The first gear of a servo's reduction sits on the motor's shaft and meshes unseen as the housing is closed.
- Shaft: 3.175 mm, straight-knurled. From the motor's mounting face, the motor's pilot ends at 3 mm and the shaft at 6.5 mm.
- Driven wheel: 54 teeth, module 0.5, 20°, profile shift −0.35, on an axis 16.5 mm away. Its face lies from 4 to 7 mm.
- A second wheel turns across the shaft's end, with its face at 7.5 mm.
- 0.089 N·m at the peak, up to 6,480 rpm at the servo's rated speed, greased.
- The pinion slides into mesh along its axis while the rotor is turned by hand.
- 3,000 a year.

A 16.5 mm centre distance at module 0.5 means 66 teeth in all, so this gear has 12. The wheel's −0.35 shift asks for +0.35 here, which also keeps the roots from being undercut.

The peak tooth load is 0.089 / 0.003 = 30 N. I estimate 670 MPa on the flanks, well inside what 42CrMo4 at 30 HRC takes for a short time. It is turned, reamed and hobbed at that hardness, with no heat treatment to distort it.

The pinion is 3 mm wide. Pressed flush with the shaft's end, it stays 0.5 mm off the motor's pilot and 1 mm off the second wheel, and 2.5 mm of its face meets the driven wheel. The 3.16 mm bore grips the knurl and leaves almost 1 mm of steel under the roots. The tooth tips are chamfered 0.3 mm at the leading end, so that they find the wheel's gaps as the housing comes down.

The part in FreeCAD (millimetres):

```python
"""Motor pinion. The teeth have a lead-in at the end that slides into mesh as the case is closed.
That end is z = 0, flush with the shaft's end; the motor's mounting face is at z = 6.5."""

import math
import FreeCAD as App
import Part
from FreeCAD import Vector


def polar(radius, angle):
    return Vector(radius * math.cos(math.radians(angle)), radius * math.sin(math.radians(angle)), 0)


STAGE_1 = (0.5, 12, 54)
PRESSURE_ANGLE = 20
SHIFT = 0.35  # plus on pinions, minus on wheels
BACKLASH = 0.025  # off each gear's tooth; all the servo's teeth and bearings together leave 0.5 degrees of play at its output shaft; the position sensor, which that shaft turns, sees this play
MOTOR_PINION_W = 3
MOTOR_PINION_BORE = 3.16  # on the knurled motor shaft
LEAD_IN = 0.3


def bore(d, width, lead):
    """The room of a hole along Z, with a lead-in at either mouth."""
    r = d / 2
    first = Part.makeCone(r + lead, r, lead)
    middle = Part.makeCylinder(r, width - 2 * lead, Vector(0, 0, lead))
    last = Part.makeCone(r, r + lead, lead, Vector(0, 0, width - lead))
    return middle.multiFuse([first, last]).removeSplitter()


def pinion_of(stage):
    return stage[0], stage[1], SHIFT


def tip_diameter(module, teeth, shift):
    return module * (teeth + 2 + 2 * shift)


def toothed(module, teeth, shift):
    """An involute outline with round roots and a tooth on +X."""
    alpha, pitch = math.radians(PRESSURE_ANGLE), 360 / teeth
    base, tip = module * teeth / 2 * math.cos(alpha), tip_diameter(module, teeth, shift) / 2
    root = tip - 2.25 * module
    foot = root + 0.22 * module
    start = max(base, foot)

    def half_angle(r):
        roll = math.acos(min(base / r, 1))
        return math.degrees((math.pi / 2 + 2 * shift * math.tan(alpha) - BACKLASH / module) / teeth + math.tan(alpha) - alpha - math.tan(roll) + roll)

    radii = [start + (tip - start) * (k / 5) ** 1.5 for k in range(6)]

    def flank(middle, side):
        """The edges of one side of a tooth, from foot to tip."""
        edges = []
        if foot < start:
            edges.append(Part.LineSegment(polar(foot, middle + side * half_angle(start)), polar(start, middle + side * half_angle(start))).toShape())
        involute = Part.BSplineCurve()
        involute.interpolate([polar(r, middle + side * half_angle(r)) for r in radii])
        edges.append(involute.toShape())
        return edges

    edges = []
    for middle in (k * pitch for k in range(teeth)):
        edges.extend(flank(middle, -1))
        edges.append(Part.Arc(polar(tip, middle - half_angle(tip)), polar(tip, middle), polar(tip, middle + half_angle(tip))).toShape())
        edges.extend(reversed(flank(middle, 1)))
        edges.append(Part.Arc(polar(foot, middle + half_angle(start)), polar(root, middle + pitch / 2), polar(foot, middle + pitch - half_angle(start))).toShape())
    return Part.Face(Part.Wire(edges))


def wheel(gear, width, seat):
    return toothed(*gear).extrude(Vector(0, 0, width)).cut(bore(seat, width, LEAD_IN))


tip = tip_diameter(*pinion_of(STAGE_1)) / 2
part = wheel(pinion_of(STAGE_1), MOTOR_PINION_W, MOTOR_PINION_BORE)

# 45 degree lead-in on the teeth; the cone's seam lies in a gap between teeth
lead_in = Part.makeCone(tip - LEAD_IN, tip - LEAD_IN + MOTOR_PINION_W, MOTOR_PINION_W)
lead_in.rotate(Vector(0, 0, 0), Vector(0, 0, 1), 180 / STAGE_1[1])

result = part.common(lead_in)
Part.show(result)
```
